In a viscometer head this part holds the drive motor above a delicate rotor, with both axes in line. Datum: rotor axis; z = 0 where the part rests on its pillars; y to the rear.

- Four 8 mm pillars at (±28, ±24), with spigots 4.98 mm across and 5.5 mm long, and an M3 screw and washer on top of each.
- Motor on top: NEMA 17, 230 g, pilot 21.98 mm. Four M3 × 10 screws from below at (±15.5, ±15.5); its threads are 5 mm deep.
- Four M3 standoffs on top at (±28, −14) and (±28, 35).
- Upright sensor board against x = 33.5: two M3 screws at y ±7, z 3.
- Rear housing wall, inner face at y = 55.5: two M3 screws at x ±26, z 3.
- 1,500 a year, dry.

One flat plate can meet all of these. I take 6061 aluminium, 6 mm thick, and three things agree on that thickness. The 5.5 mm spigots end 0.5 mm below the top, so the washers clamp the plate and not the pillar. The motor screws reach 4 mm into threads 5 mm deep. The M3 threads in the edges keep 1.5 mm of metal on each side.

The outline is 67 × 85.5 mm, so that the right edge lies at the sensor board and the rear edge at the housing wall. The front edge stops at y = −30, 3.5 mm past the pillar holes.

The blank is laser cut. A laser edge is too rough to align a motor, so the 22 mm pilot hole and the four 5 mm pillar holes are milled and reamed in one set-up. The edge threads are 8 mm deep.

CAD program (CadQuery, mm):

```python
"""Motor plate."""

import cadquery as cq

LEFT = (-1, 0, 0)
FORE = (0, -1, 0)
PITCH = {2: 0.4, 2.5: 0.45, 3: 0.5, 4: 0.7, 5: 0.8, 6: 1, 10: 1.5, 14: 1}
CLEAR = {2: 2.4, 2.5: 2.9, 3: 3.4, 4: 4.5, 6: 6.6}
WALL = 2.5
BACK_Y = 58
PLATE_T = 6
PILLARS = [(x, y) for x in (-28, 28) for y in (-24, 24)]
SPIGOT_D = 5
POSTS = [(x, y) for x in (-28, 28) for y in (-14, 35)]
DECK_W, DECK_Y, BACK_SCREWS, SENSOR_SCREWS, EDGE_TAP = 67, (-30, BACK_Y - WALL), (-26, 26), (-7, 7), 8
MOTOR_PILOT = 22
MOTOR_HOLES = [(x, y) for x in (-15.5, 15.5) for y in (-15.5, 15.5)]  # NEMA 17


def tapped(at, way, d, depth):
    """A blind thread, drilled three pitches deeper."""
    drill = d - PITCH[d]
    deep = depth + 3 * PITCH[d]
    return (
        cq.Workplane(cq.Plane(origin=at, xDir=way, normal=(0, 0, 1)))
        .polyline([
            (0, 0),
            (0, d / 2),
            (depth, d / 2),
            (depth, drill / 2),
            (deep, drill / 2),
            (deep + 0.3 * drill, 0),
        ])
        .close()
        .revolve(360, (0, 0, 0), (1, 0, 0))
    )


def plate(width, span, thickness):
    return (
        cq.Workplane("XY")
        .moveTo(0, sum(span) / 2)
        .rect(width, span[1] - span[0])
        .extrude(thickness)
        .edges("|Z")
        .fillet(2)
    )


deck = (
    plate(DECK_W, DECK_Y, PLATE_T)
    .faces(">Z")
    .workplane(origin=(0, 0, 0))
    .pushPoints([(0, 0)])
    .hole(MOTOR_PILOT)
    .pushPoints(PILLARS)
    .hole(SPIGOT_D)
    .pushPoints(MOTOR_HOLES)
    .hole(CLEAR[3])
    .pushPoints(POSTS)
    .hole(3)
)
for x in BACK_SCREWS:
    deck = deck.cut(tapped((x, DECK_Y[1], PLATE_T / 2), FORE, 3, EDGE_TAP))
for y in SENSOR_SCREWS:
    deck = deck.cut(tapped((DECK_W / 2, y, PLATE_T / 2), LEFT, 3, EDGE_TAP))

result = deck
```
